This chassis of a rack monitor carries 100 N on its rear edge to M4 bracket screws in both sides at y=120/164, z=9.5/33.5 (mm; x from centre, y from rear face, z from underside). Inside a cover 430.2 wide, 42.1 high and 178 deep it holds M3 cover screws (y=8, x=±65/±195; y=170, x=-195/-55/65/195), a 30 mm exhaust fan (x=129, z=18, holes 24 apart), an M4 earth stud (171,142) and boards 6 up on 5.4 mm standoffs at (-116/-28/62,50/144), (-204,50), (-185,158), (-155,151), (-89,151), (-62,94), (121,144), (172,23), (203,23), (187,88), (106.8/151.2,25.4/120.6). Through its front pass connectors, as x,z:size: 94,20.6:59x26; 37,20.6:45x26; 1/-21,14.4:17x13.5; -50,20.6:31x26; -80,11.1:14.5x7; -100,15.4:14.5x15.5; -116,8.9:10.6x8.5; -136,11.2:22.4x7.3; -159/-178,11.2:15.4x7.3; snap-in cut-outs 192,21:27.5x20 and 150,21:32.5x25; retainers 171/129,21:Ø4.8; lamps -190/-196,10.1:Ø2.9; a reset wire -203.5,11.6; and cooling air, x<-110; 4,000 yearly, indoors.

One sheet can be floor, four walls and two lips, so I fold it from 1.21 mm galvanised steel. With this many openings at 4,000 a year, a turret punch suits it better than a die. Powder coat follows, with the earth point, the dimples and the edges round shielded connectors masked.

The side walls are folded separately from the front and rear, with reliefs at the corners. Lips 13 mm deep carry the cover screws. The sheet alone is too thin for M3, so collars add 1.2 mm and leave 1.7 mm of thread under the countersink. Eight dimples a side, 0.2 high and 22 apart, fill the gap to the cover and bond it.

Most connectors get 0.4 mm of play all round. Air enters by 68 holes of 4 mm, with 1.5 mm webs, wider than the sheet is thick. It leaves by eight windows between 2 mm spokes, in a 28 mm circle that matches the fan.

The model, in FreeCAD:

```python
"""Tray."""

import math

import FreeCAD as App
import Part
from FreeCAD import Vector

WIDTH, HEIGHT = 432, 43
DEPTH = 178
TRAY_T, COVER_T, BEND_R = 1.21, 0.91, 1  # order by mm: 18 and 20 gauge galvanised are 1.31 and 1.01
COVER_GAP, CORNER_GAP = 0.2, 0.2
TRAY_W, TRAY_H = WIDTH - 2 * (COVER_T + COVER_GAP), HEIGHT - COVER_T
TRAY_R = BEND_R + TRAY_T
WALL_W = TRAY_W - 2 * (TRAY_T + CORNER_GAP)
SIDE_H = 41.2
DIMPLE_D, DIMPLES = 3, [(y, HEIGHT / 2) for y in range(12, DEPTH, 22)]  # the cover's skirts spring on them and close the side seams
LIP, COLLAR_H, LIP_SCREW = 13, 1.2, 8
COVER_SCREWS = ([(x, LIP_SCREW) for x in (-195, -65, 65, 195)]
                + [(x, DEPTH - LIP_SCREW) for x in (-195, -55, 65, 195)])  # one is offset, to key the cover
LIP_SINK = 4.4
M3_CLEAR = 3.5
STANDOFF_D = 5.4
NUT_HOLE = 5.4
STUD_D = 4
FAN_X = WIDTH / 2 - 87
FAN_Z = 18
FAN_PITCH = 24
GRILLE_D, GRILLE_HUB, SPOKE, WINDOWS, WINDOW_R = 28, 16, 2, 8, 0.6
FAN_SCREWS = [(FAN_X + i * FAN_PITCH / 2, FAN_Z + k * FAN_PITCH / 2) for i, k in ((-1, 1), (1, 1), (1, -1))]
BRACKET_HOLES = [(back, up) for back in (14, 58) for up in (-12, 12)]
SIDE_HOLES = [(DEPTH - back, HEIGHT / 2 + up) for back, up in BRACKET_HOLES]
BOARD_Z, BOARD_T = 6, 1.6
TOP_Z = BOARD_Z + BOARD_T
BOARD_SCREWS = [(x, y) for y in (50, 144) for x in (-116, -28, 62)] + [(-204, 50), (-185, 158), (-155, 151), (-89, 151), (-62, 94), (121, 144)]
MAINS_SCREWS = [(172, 23), (203, 23), (187, 88)]
SUPPLY_AT = (FAN_X, 73)
SUPPLY_PITCH = (44.45, 95.25)
STUD_AT = (171, 142)
MAINS_Z, INLET_X, OUTLET_X = 21, 192, 150
INLET_CUT, OUTLET_CUT = (27.5, 20), (32.5, 25)
RETAINER_ASIDE = 21
RETAINER_HOLE = 4.8
RETAINER_X = (INLET_X - RETAINER_ASIDE, OUTLET_X - RETAINER_ASIDE)
CUT_PLAY = 0.4
JACK_PITCH = 14
JACK_RIM = 3
JACK_H = {1: 13.5, 2: 26}
JACKS = {"Accessory jacks": (94, 4, 2), "Sensor jacks": (37, 3, 2), "Serial jack": (1, 1, 1),
         "Uplink jack": (-21, 1, 1), "Camera jacks": (-50, 2, 2)}  # x, columns, rows
USB_W = 14.5
USB_ROW = 8.5
USB_H = 7
USBS = {"Wireless socket": (-80, 1), "USB sockets": (-100, 2)}  # x, rows
CONSOLE_X = -116
CONSOLE_H = 2.6
CONSOLE_CUT = (11.4, 9)  # passes the grip of a micro-B plug, 10.6 x 8.5
POLE_PITCH = 3.5
TERMINAL_RIM = 1.4
TERMINAL_H = 7.25
TERMINALS = {"Relay": (-136, 6), "Loop": (-159, 4), "Voltage": (-178, 4)}  # x, poles
LAMP_X = (-190, -196)
LAMP_UP = 2.5
LAMP_HOLE = 3.8
RESET_X = -203.5
RESET_UP = 4
RESET_HOLE = 2
VENT_D, VENT_PITCH, VENT_COUNT, VENT_AT = 4, (5.5, 4.8), (17, 4), (-204, 21)

X, Y, Z = Vector(1, 0, 0), Vector(0, 1, 0), Vector(0, 0, 1)


def corners(pitch, at=(0, 0)):
    return [(at[0] + i * pitch[0] / 2, at[1] + k * pitch[1] / 2) for i in (-1, 1) for k in (-1, 1)]


def jack_width(columns):
    return columns * JACK_PITCH + JACK_RIM


def usb_height(rows):
    return USB_H + (rows - 1) * USB_ROW


def terminal_width(poles):
    return poles * POLE_PITCH + TERMINAL_RIM


FILM_HOLES = MAINS_SCREWS + corners(SUPPLY_PITCH, SUPPLY_AT)
STANDOFFS = BOARD_SCREWS + FILM_HOLES
NOSES = ([(x, jack_width(columns), JACK_H[rows]) for x, columns, rows in JACKS.values()]
         + [(x, USB_W, usb_height(rows)) for x, rows in USBS.values()]
         + [(x, terminal_width(poles), TERMINAL_H) for x, poles in TERMINALS.values()])
CUTOUTS = ([(x, TOP_Z + h / 2, w + 2 * CUT_PLAY, h + 2 * CUT_PLAY) for x, w, h in NOSES]
           + [(CONSOLE_X, TOP_Z + CONSOLE_H / 2, *CONSOLE_CUT), (INLET_X, MAINS_Z, *INLET_CUT), (OUTLET_X, MAINS_Z, *OUTLET_CUT)])
FRONT_HOLES = ([(x, TOP_Z + LAMP_UP, LAMP_HOLE) for x in LAMP_X] + [(RESET_X, TOP_Z + RESET_UP, RESET_HOLE)]
               + [(x, MAINS_Z, RETAINER_HOLE) for x in RETAINER_X])
VENTS = [(VENT_AT[0] + (i + k % 2 / 2) * VENT_PITCH[0], VENT_AT[1] + k * VENT_PITCH[1]) for i in range(VENT_COUNT[0]) for k in range(VENT_COUNT[1])]


def wall_block(inset, radius):
    """The block within the floor, walls and lips, rounded along X."""
    box = Part.makeBox(WALL_W, DEPTH - 2 * inset, TRAY_H - 2 * inset, Vector(-WALL_W / 2, inset, inset))
    return box.makeFillet(radius, [e for e in box.Edges if e.BoundBox.XLength > 1])


def side_block(inset, radius):
    """The block between the sides, rounded along the floor."""
    box = Part.makeBox(TRAY_W - 2 * inset, DEPTH - 2 * TRAY_R, SIDE_H - inset,
                       Vector(-TRAY_W / 2 + inset, TRAY_R, inset))
    return box.makeFillet(radius, [e for e in box.Edges
                                   if e.BoundBox.YLength > 1 and e.CenterOfMass.z < SIDE_H / 2])


def grille_window():
    """The window between the spokes at 0 and 45 degrees."""
    def polar(d, angle):
        return Vector(FAN_X + d / 2 * math.cos(angle), 0, FAN_Z + d / 2 * math.sin(angle))

    step = 2 * math.pi / WINDOWS
    inner, outer = math.asin(SPOKE / GRILLE_HUB), math.asin(SPOKE / GRILLE_D)
    a, b = polar(GRILLE_HUB, inner), polar(GRILLE_D, outer)
    c, d = polar(GRILLE_D, step - outer), polar(GRILLE_HUB, step - inner)
    wire = Part.Wire([
        Part.LineSegment(a, b).toShape(),
        Part.Arc(b, polar(GRILLE_D, step / 2), c).toShape(),
        Part.LineSegment(c, d).toShape(),
        Part.Arc(d, polar(GRILLE_HUB, step / 2), a).toShape(),
    ])
    solid = Part.Face(wire).extrude(Y * TRAY_T)
    return solid.makeFillet(WINDOW_R, [e for e in solid.Edges if e.BoundBox.YLength > TRAY_T / 2])


# floor, rear and front wall, lips
tray = wall_block(0, TRAY_R).cut(wall_block(TRAY_T, BEND_R))
tray = tray.cut(Part.makeBox(WALL_W, DEPTH - 2 * LIP, TRAY_H, Vector(-WALL_W / 2, LIP, TRAY_H / 2)))

# corner reliefs
reliefs = [Part.makeBox(2 * TRAY_R, DEPTH, TRAY_R, Vector(s * TRAY_W / 2 - TRAY_R, 0, 0)) for s in (-1, 1)]
tray = tray.cut(reliefs)

# bends of the sides
bends = side_block(0, TRAY_R).cut(side_block(TRAY_T, BEND_R))
sides = [Part.makeBox(TRAY_T, DEPTH, SIDE_H - TRAY_R, Vector(x, 0, TRAY_R))
         for x in (-TRAY_W / 2, TRAY_W / 2 - TRAY_T)]
tray = tray.fuse(bends).fuse(sides).removeSplitter()

# grille
window = grille_window()
tray = tray.cut([window.rotated(Vector(FAN_X, 0, FAN_Z), Y, i * 360 / WINDOWS) for i in range(WINDOWS)])
tray = tray.cut([Part.makeCylinder(M3_CLEAR / 2, TRAY_T, Vector(x, 0, z), Y) for x, z in FAN_SCREWS])

# connector cut-outs and air inlet
front = [Part.makeBox(w, TRAY_T, h, Vector(x - w / 2, DEPTH - TRAY_T, z - h / 2)) for x, z, w, h in CUTOUTS]
for x, z, d in FRONT_HOLES + [(x, z, VENT_D) for x, z in VENTS]:
    front.append(Part.makeCylinder(d / 2, TRAY_T, Vector(x, DEPTH - TRAY_T, z), Y))
tray = tray.cut(front)

# holes for clinched parts
floor_holes = [Part.makeCylinder(STANDOFF_D / 2, TRAY_T, Vector(x, y, 0)) for x, y in STANDOFFS]
floor_holes.append(Part.makeCylinder(STUD_D / 2, TRAY_T, Vector(*STUD_AT, 0)))
tray = tray.cut(floor_holes)
tray = tray.cut([Part.makeCylinder(NUT_HOLE / 2, TRAY_W, Vector(-TRAY_W / 2, y, z), X) for y, z in SIDE_HOLES])


def dimples(face):
    return [
        Part.makeCone(DIMPLE_D / 2 + COVER_GAP, DIMPLE_D / 2, COVER_GAP, Vector(s * face, y, z), X * s)
        for s in (-1, 1) for y, z in DIMPLES
    ]


tray = tray.fuse(dimples(TRAY_W / 2)).cut(dimples(TRAY_W / 2 - TRAY_T))

# collars, tapped M3
lip_top = [Vector(x, y, TRAY_H) for x, y in COVER_SCREWS]
tray = tray.fuse([Part.makeCylinder((3 + TRAY_T) / 2, TRAY_T + COLLAR_H, at, -Z) for at in lip_top])
tray = tray.cut([Part.makeCylinder(3 / 2, TRAY_T + COLLAR_H, at, -Z) for at in lip_top])
tray = tray.cut([Part.makeCone(LIP_SINK / 2, 0, LIP_SINK / 2, at, -Z) for at in lip_top])

result = tray
Part.show(result)
```
